This is the left wall of the computer case on a farm robot, and it carries the computer.

Positions are depth from the case's front and height from the deck, in mm.

1. The case is 240 deep and 308 high. Front and back panels are 1.52 thick and lie outside this wall's ends. The front panel bends over into the lid, and the bend starts 3.1 below the top.
2. M4 screws enter from the front, 9 in from this wall's outer face, at heights 50, 97, 144, 191, 238 and 285; from the back at 50 and 285. Nobody can reach behind them.
3. A floor tray starts 21 in from the outer face.
4. Computer, 2 kg, M4 threads: (40; 22, 48, 74, 100, 126) and (200; 30, 240).
5. A USB hub outside shares threads at (40; 147, 195, 243).
6. Jolts of 3 g, humid air. Ten a year.

A folded sheet gives the wall and both screw flanges in one piece, with no tool to pay for at ten a year. I use 1.52 mm 5052, which bends without cracking, and powder-coat it.

The wall is 237 mm deep, which leaves room for the two panels. It is 304.5 mm high and ends 0.4 mm below the lid's bend, so it doesn't foul the radius.

The flanges are 20 mm wide, 1 mm short of the floor tray. They stiffen the wall's upright edges, and their 5.4 mm holes take clinch nuts, since nobody can hold a loose nut inside.

Ten 4.5 mm holes serve computer and hub. At 3 g the computer pulls with 60 N, spread over its seven screws.

The blank's edges are brushed round before folding, so that the coat holds on them.

CAD program (FreeCAD, mm):

```python
"""Case left. It lies on its outer face: x is the depth from the case's front less 120, y the height from the deck, and z runs into the case."""

import FreeCAD as App
import Part
from FreeCAD import Vector

GAUGE, BEND_R = 1.52, 1.6
BEND = GAUGE + BEND_R
CLEAR = {2: 2.4, 2.5: 2.9, 3: 3.4, 4: 4.5, 5: 5.5, 6: 6.6, 8: 9}
CLINCH = {3: 4.2, 4: 5.4, 5: 6.4}  # holes for clinch nuts
CASE_W = 184
CASE_D = 240
CASE_H = 308
CASE_FLANGE = 20
CASE_SCREW_X, CASE_ROWS = 83, [50 + 47 * k for k in range(6)]
COMPUTER_SCREWS = [(40, 22 + 26 * k) for k in range(5)] + [(200, 30), (200, 240)]
HUB_SCREWS = [(40, 147 + 48 * k) for k in range(3)]
X = Vector(1, 0, 0)
Z = Vector(0, 0, 1)


def rods(d, points, along, length):
    return [Part.makeCylinder(d / 2, length, Vector(*p), along) for p in points]


def rounded_block(inset, radius):
    """A block inset from the outer faces of the sheet and its flanges, with its two long lower edges rounded."""
    block = Part.makeBox(span - 2 * inset, high, CASE_FLANGE - inset, Vector(inset - span / 2, 0, inset))
    edges = [e for e in block.Edges if e.BoundBox.YLength > high / 2 and e.CenterOfMass.z < inset + 0.01]
    return block.makeFillet(radius, edges)


side = -1

span, high = CASE_D - 2 * GAUGE, CASE_H - BEND - 0.4
along = lambda y: side * (CASE_D / 2 - y)
part = rounded_block(0, BEND).cut(rounded_block(GAUGE, BEND_R))

inset = CASE_W / 2 - CASE_SCREW_X
holes = rods(CLINCH[4], [(side * span / 2, z, inset) for z in CASE_ROWS], X * -side, GAUGE)
holes += rods(CLINCH[4], [(-side * span / 2, z, inset) for z in CASE_ROWS[::5]], X * side, GAUGE)
holes += rods(CLEAR[4], [(along(y), z, 0) for y, z in COMPUTER_SCREWS + HUB_SCREWS], Z, GAUGE)

result = part.cut(holes).removeSplitter()
Part.show(result)
```
